The two halves of our hull meet along the keel, and forward of midships something must bridge that seam from inside, keep the halves in line and carry a bilge pump. Measure from the aft face of the forward bulkhead: the next full bulkhead is 1,604 mm aft. Between them the hull's inside is a V, rising at about 37° a side forward and 20° aft.

Three 12 mm frames cross at 330, 670 and 1,140 and will be cut to stand on your part. The pump stands on the centreline at 1,510, with two 4.2 mm tapping screws 88 apart, fore and aft, reaching 10 mm deep. Bilge water must run aft to the pump. It will be wet with salt water for years. Twelve a year.

A solid plank bedded in the V glues to both halves at once, which a flat strip of tape wouldn't do while also seating a pump. I choose mahogany: it holds screws in its face and lasts well in the wet once sealed with epoxy.

The router cuts both undersides to follow the changing angle of the hull. A flat 6 mm wide clears the seam itself, and the upper edges keep a 3.2 mm square land, so that they don't end in a feather. The front end stops 0.5 mm short of its bulkhead, for adhesive.

The top is flat across and climbs about 21 mm toward the bow, so water runs back to the pump. Near the aft end the wood is about 24 mm deep. The pump's 3 mm pilot holes go down only 13, so they don't reach the seam.

The part in CadQuery (millimetres):

```python
"""Fore keelson. Its own x runs aft from its front end, 0.5 aft of the forward bulkhead's face, and its z points down from its top; the hull's x counts from the bow, and the hull's z points up."""

import math
from functools import cache
import cadquery as cq


def sin(a):
    return math.sin(math.radians(a))


def cos(a):
    return math.cos(math.radians(a))


def fair(rows, x):
    """The row at x, on smooth curves that pass through the given rows and never overshoot them."""
    rates = [[(v - u) / (b[0] - a[0]) for u, v in zip(a, b)] for a, b in zip(rows, rows[1:])]
    spans = [b[0] - a[0] for a, b in zip(rows, rows[1:])]
    inner = [[3 * (g + h) / ((2 * h + g) / p + (h + 2 * g) / q) if p * q > 0 else 0 for p, q in zip(a, b)] for a, b, g, h in zip(rates, rates[1:], spans, spans[1:])]
    slopes = [rates[0], *inner, rates[-1]]
    k = min(max(sum(r[0] <= x for r in rows) - 1, 0), len(rows) - 2)
    t, h = (x - rows[k][0]) / spans[k], spans[k]
    return [(1 + 2 * t) * (1 - t) ** 2 * a + t * (1 - t) ** 2 * h * p + t * t * (3 - 2 * t) * b + t * t * (t - 1) * h * q for a, b, p, q in zip(rows[k], rows[k + 1], slopes[k], slopes[k + 1])]


SKIN = 12
BED = SKIN + 0.14  # frames are drawn on the skin; they are bedded in thickened epoxy, filleted, and taped with glass on both sides
LINES = [  # x, half-breadth and height of the chine, width and rise of its flat, deadrise, flare of the side above it
    (-50, -50, 1008, 15, 66, 89, 6), (30, -2, 987, 17, 60, 84.5, 6.6), (200, 101, 942, 24, 44, 75.3, 8), (400, 209, 889, 31, 29, 65.2, 9.2),
    (700, 339, 816, 38, 16, 51.9, 10.3), (1000, 442, 757, 44, 9, 41.7, 10), (1400, 535, 693, 50, 5, 32.3, 6.6), (1800, 594, 650, 54, 4, 26.4, 4.2),
    (2200, 634, 620, 55, 4, 22.4, 3), (2600, 657, 604, 55, 4, 20.2, 2.2), (3000, 667, 600, 55, 4, 19.6, 2), (3200, 668, 600, 55, 4, 19.6, 2), (5010, 668, 600, 55, 4, 19.6, 2),
]
STATIONS = sorted({row[0] for row in LINES} | {3400, 3700, 4300})


def hull_lines(x):
    """Bottom and chine flat at x, each as (half-breadth, z, angle from level)."""
    _, half, z, flat, rise, deadrise, _ = fair(LINES, x)
    return (half - flat * cos(rise), z - flat * sin(rise), deadrise), (half, z, rise)


def hull_corners(x, inset, low=330):
    """Below the keel and inner chine, on the surface that lies inset inside the hull's."""

    def depth(line, p):
        return (p[1] - line[1]) * cos(line[2]) - (p[0] - line[0]) * sin(line[2])

    def meet(a, da, b, db):
        ca, cb = da + a[1] * cos(a[2]) - a[0] * sin(a[2]), db + b[1] * cos(b[2]) - b[0] * sin(b[2])
        return (ca * cos(b[2]) - cb * cos(a[2])) / sin(b[2] - a[2]), (ca * sin(b[2]) - cb * sin(a[2])) / sin(b[2] - a[2])

    here, ahead, astern = hull_lines(x), hull_lines(x - 1), hull_lines(x + 1)
    corners = []
    for pair in ((0, low), (0, 1)):
        lines = [here[k] if k < 2 else (0, k, 0) for k in pair]
        p = meet(lines[0], 0, lines[1], 0)
        insets = [inset * math.hypot(1, (depth(astern[k], p) - depth(ahead[k], p)) / 2) if k < 2 else 0 for k in pair]
        corners.append(meet(lines[0], insets[0], lines[1], insets[1]))
    return corners


@cache
def hull_curves(inset):
    """The curves through the corners of the sections at the stations; their parameter is x."""
    sections = [[cq.Vector(x, y, z) for y, z in hull_corners(x, inset)] for x in STATIONS]
    return [cq.Edge.makeSpline(list(line), parameters=STATIONS) for line in zip(*sections)]


PLY = 12
BAYS = (1184, 1860, 2800, 3740, 4680)  # x from the bow; a bulkhead has its middle at each but the last
KEELSON_Z, KEELSON_RISE = 416, 21  # its top, which rises from the middle bulkhead to the collision bulkhead
PILOT, PILOT_DEPTH = 3, 13  # for the tapping screws
LAND = 3.2
PUMP_SEAT, PUMP_HOLES = 2700, [(-44, 0), (44, 0)]  # x: at the aft end of the tight bay, where the water gathers


@cache
def inside_corners(x):
    """Keel and inner chine inside the skin at x, as (half-breadth, z)."""
    low, inner = [(p.y, p.z) for p in (curve.positionAt(x, mode="parameter") for curve in hull_curves(BED))]
    spread = (inner[0] - low[0]) / (inner[1] - low[1])
    return (0, inner[1] - inner[0] / spread), inner


def bottom_z(x, y):
    keel, inner = inside_corners(x)
    return keel[1] + (inner[1] - keel[1]) * y / inner[0]


def bottom_y(x, z):
    keel, inner = inside_corners(x)
    return inner[0] * (z - keel[1]) / (inner[1] - keel[1])


def keelson_top(x):
    return KEELSON_Z + KEELSON_RISE * max(BAYS[2] - x, 0) / (BAYS[2] - BAYS[0])


KEELSON = (BAYS[0] + PLY / 2 + 0.5, BAYS[2] - PLY / 2)  # from x to x
KEELSON_FLAT = 3  # to each side of the seam


def keelson_rows():
    """Along the keelson: distance, half-breadth and depth."""
    x0, x1 = KEELSON
    return [(x - x0, bottom_y(x, keelson_top(x) - LAND), keelson_top(x) - bottom_z(x, KEELSON_FLAT)) for x in (x0 + (x1 - x0) * k / 16 for k in range(17))]


def keelson_blank():
    sections = []
    for along, half, depth in keelson_rows():
        outline = [(half, 0), (half, LAND), (KEELSON_FLAT, depth), (-KEELSON_FLAT, depth), (-half, LAND), (-half, 0)]
        sections.append(cq.Wire.makePolygon([cq.Vector(along, y, z) for y, z in outline], close=True))
    return cq.Workplane(obj=cq.Solid.makeLoft(sections))


pump_pilots = (
    cq.Workplane("XY", origin=(PUMP_SEAT - KEELSON[0], 0, 0))
    .pushPoints(PUMP_HOLES)
    .circle(PILOT / 2)
    .extrude(PILOT_DEPTH)
)

result = keelson_blank().cut(pump_pilots)
```
